A cart's load deck is edged by a separate 6 mm aluminium rim, which needs support where it overhangs the steel frame. Six supports stand out from the side rails, level with their tops: the rim covers the zone from 17.5 to 37.5 mm out from the rail's face, a cover's inner side closes the space at 35.5 mm, and a box set on the edge can put 500 N on one support. A seventh, on the front beam, takes an M4 deck screw 16 mm from the beam's face; the yearly need is 1,400.

One shape serves all seven places, so there is one part to cut and stock. It is a 30 x 30 mm piece of 5 mm S235, laser cut and welded to the tube by its square edge.

At 30 mm it reaches 12.5 mm under the rim and stays 5.5 mm short of the cover. With the load about 24 mm from the weld, the root sees 500 × 24 / (30 × 5² / 6) = 96 MPa, which mild steel takes.

The M4 thread is cut after welding, so that heat and spatter do not spoil it. The six rim supports have the same hole and do not use it. The two free corners are rounded to 5 mm.

The model, in FreeCAD:

```python
"""Lug. Carries the body's rim; one takes a deck screw."""

import FreeCAD as App
import Part
from FreeCAD import Vector

PLATE = 5
LUG = 30
LUG_HOLE = 16


def hole(d, zs, at=((0, 0),)):
    return [Part.makeCylinder(d / 2, zs[1] - zs[0], Vector(x, y, zs[0])) for x, y in at]


part = Part.makeBox(LUG, LUG, PLATE, Vector(0, -LUG / 2, 0))
corners = [
    e
    for e in part.Edges
    if abs(e.CenterOfMass.x - LUG) < 1e-6 and abs(e.CenterOfMass.z - PLATE / 2) < 1e-6
]
part = part.makeFillet(5, corners)
part = part.cut(hole(4, (0, PLATE), [(LUG_HOLE, 0)]))

result = part
Part.show(result)
```
